At about 77 K this piece joins two helium cylinders and draws heat from a radiation shield, in 300 cryopumps a year. From its underside: the upper cylinder, 40 mm outside and 38 bore, ends at 34 mm; the lower, 20 outside and 18 bore, comes from below and ends at 8. A 37.8 mm displacer lands at 10 mm, rises 13 mm in about 0.13 s on each stroke and blows cold gas from six 2.5 mm side holes, at 23 when it has landed, while a 17.8 mm displacer with sprung rings is fitted through the middle. The shield, with a 50 mm centre hole and six 3.4 mm holes on a 57 circle, is screwed against the underside. A 1.6 mm capillary passes upright at radius 23.5 and has to enter sideways; the helium reaches 27.6 bar.

Heat has to cross from a flat joint into moving gas, so I use OFHC copper, turned from 65 mm bar. The shield bolts to a flange 64 mm across and 6 thick with six M3 threads.

Above the floor, 24 mm of the bore is bare copper at 38.3 mm. That leaves 0.25 mm round the displacer, and the gas from its side holes sweeps the wall in this gap. At the top of the stroke the holes stand at 36 mm, wholly above the bare copper's end at 34, where the upper cylinder leaves only 0.1 mm. The gas's way out round the rims of the six holes, 6 × π × 2.5 mm × the gap, then shrinks from 11.8 to 4.7 mm². That costs little: the rise opens 11.4 cm³ round the small displacer in 0.13 s, so the gas passes at about 19 m/s. At 27.6 bar and 77 K it weighs 17 kg/m³, and ½ × 17 × 19² is 3 kPa; even three times that, for the turns, is only 0.1 bar. The gas still runs down 11 mm of bare copper to the displacer's lower end, so 24 mm is enough. The same extra width lets the hone run out after the upper cylinder is brazed in. The barrel is 44 mm outside, so its 2.85 mm wall carries about 20 MPa at 27.6 bar, modest even for copper softened by the furnace.

Sockets 8 mm deep take both cylinders with 0.05 mm of brazing gap a side. The hole between them opens with a 1 mm chamfer that closes the small displacer's rings as they enter. A 2.5 mm slot from the rim lets the capillary in, between two screws.

The part in build123d (millimetres):

```python
"""First station."""

from math import cos, radians, sin
from build123d import *

BORE_1 = 38
BORE_2 = 18
TUBE_1 = 40
TUBE_2 = 20
STATION_1_D = 64
STATION_1_FLOOR = 10
STATION_SOCKET = 8
STATION_T = 6
SLEEVE_L, RUN_OUT = 24, 0.3  # each bore ends in wider, bare copper: the hone runs out there, and the cold gas sweeps it
STATION_1_PCD = 57
STATION_1_H = STATION_1_FLOOR + SLEEVE_L + STATION_SOCKET
CAPILLARY_X = 23.5
CAPILLARY_SLOT = 2.5


def polar(r, angle):
    return r * cos(radians(angle)), r * sin(radians(angle))


def circle_of(pcd, count, start=0):
    return [polar(pcd / 2, start + 360 * k / count) for k in range(count)]


SHIELD_HOLES = circle_of(STATION_1_PCD, 6, 30)


def steps(z, *rows):
    """Corners (diameter, z) of a turned outline that starts at z. A row: diameter, z of its end, chamfer at its start, at its end."""
    corners = []
    for d, end, *chamfers in rows:
        first, last = chamfers or (0, 0)
        corners += [(d - 2 * first, z)] * bool(first) + [(d, z + abs(first)), (d, end - abs(last))] + [(d - 2 * last, end)] * bool(last)
        z = end
    return corners


STATION_1 = {"outside": steps(0, (STATION_1_D, STATION_T), (TUBE_1 + 4, STATION_1_H)),
             "inside": steps(0, (TUBE_2 + 0.1, STATION_SOCKET), (BORE_2 + RUN_OUT, STATION_1_FLOOR, 0, -1),
                             (BORE_1 + RUN_OUT, STATION_1_FLOOR + SLEEVE_L), (TUBE_1 + 0.1, STATION_1_H))}
DOWN = (Align.CENTER, Align.CENTER, Align.MAX)


def turned(outside, inside, grooves=(), recesses=()):
    with BuildPart() as piece:
        with BuildSketch(Plane.XZ):
            Polygon(*[(d / 2, z) for d, z in outside + inside[::-1]], align=None)
            for cuts, side in ((grooves, Align.MIN), (recesses, Align.MAX)):
                for d, z, width in cuts:
                    with Locations((d / 2, z)):
                        Rectangle(d / 2, width, align=(side, Align.CENTER), mode=Mode.SUBTRACT)
        revolve(axis=Axis.Z)
    return piece.part


def holes(plane, places, d, depth):
    """Holes into the piece in hand, from a plane that looks out of it."""
    with Locations(*[plane.location * Pos(*place) for place in places]):
        Cylinder(d / 2, depth, align=DOWN, mode=Mode.SUBTRACT)


def level(z):
    return Plane.XY.offset(z)


with BuildPart() as station:
    add(turned(**STATION_1))
    holes(level(STATION_T), SHIELD_HOLES, 3, STATION_T)
    with BuildSketch():  # the capillary goes in from the side
        SlotCenterPoint((-STATION_1_D / 2, 0), (-CAPILLARY_X, 0), CAPILLARY_SLOT)
    extrude(amount=STATION_T, mode=Mode.SUBTRACT)

result = station.part
```
